Dry air leaves a dryer's aluminium heat exchanger through the cabinet's side, where the user screws on a pipe. Design the connection between tank and pipe. Distances run outward from the tank's crown, in mm.
- Tank: upright half-round, 40 outer radius, 4 wall, with a 42.2 hole through its crown. The joint is permanent and airtight.
- Cabinet wall: outer face at 22. Just inside it, a disc with a 58.4 hole and a foam ring of 58 bore, from 15.9 to 21.2, close round the part.
- Mouth: 1-1/4 NPT female, ASME B1.20.1.
- At least 45 of the part stands outside the wall, for a pipe wrench to hold against.
- Pressure 14 bar; flow 75 CFM of free air at 6.9 bar.
- 3 kg of pipework, its weight 150 beyond the mouth.
- 1200 a year.

Turned from thick-walled 6061-T6 tube, the port can be welded straight to the aluminium tank.

The body is 58 mm in diameter, to fill the disc and the foam ring, and ends 49 mm outside the wall. The mouth has 20 mm of thread, then a 43 mm relief, 5 mm long, where the threading tool runs out. Even there the wall is 7.5 mm thick.

Behind the body a 42 mm neck enters the tank. Because the crown is curved, the hole's inner edge dips to 40 − √(36² − 21²) = 10.8 mm below it. The neck reaches 11 mm in, and so fills the hole all round. The body's shoulder stays 10 mm off the crown, which leaves room to weld.

The pipework bends the neck with 30 N × 221 mm = 6.6 N m; on 4150 mm³ that is 1.6 MPa. Air passes the 34 mm bore at 0.0045 m³/s / 908 mm² = 5.0 m/s.

CAD program (CadQuery, mm):

```python
"""Outlet port. Its neck is welded into the outlet tank.

The origin is the middle of the mouth's face, 71 mm out from the tank's crown; +Z points outward.
Constants that end in _X are measured from the cabinet's middle, where the crown lies at 198.
"""

import cadquery as cq

NPT_1_14 = 42.16
NPT_THREAD = 20
NPT_LEAD = 1
EDGE_BREAK = 0.5
PORT_D = 58
OUTLET_FACE_X = 269
PORT_CHAMFER = 1
PORT_RELIEF = (43, 5)
OUTLET_BORE = 34
OUTLET_BACK_X = 208
OUTLET_NECK_D = 42
CORE_X = 108
CORE_WIDTH = 100
CORE_RIGHT = CORE_X + CORE_WIDTH / 2
OUTLET_ROOT_X = CORE_RIGHT + 29


def port_mouth(part):
    """1-1/4 NPT female, with its lead-in and relief."""
    return (
        part.faces(">Z").workplane().hole(NPT_1_14, NPT_THREAD)
        .faces(">Z").workplane(offset=-NPT_THREAD).hole(*PORT_RELIEF)
        .faces(">Z").edges(cq.selectors.RadiusNthSelector(0)).chamfer(NPT_LEAD)
    )


shoulder, length = OUTLET_FACE_X - OUTLET_BACK_X, OUTLET_FACE_X - OUTLET_ROOT_X
part = (
    cq.Workplane("XY")
    .circle(PORT_D / 2).extrude(-shoulder)
    .faces(">Z").edges().chamfer(PORT_CHAMFER)
    .faces("<Z").edges().chamfer(EDGE_BREAK)
    .faces(">Z").workplane().circle(OUTLET_NECK_D / 2).extrude(-length)
    .faces(">Z").workplane().hole(OUTLET_BORE)
    .faces("<Z").edges().chamfer(EDGE_BREAK)
)

result = port_mouth(part)
```
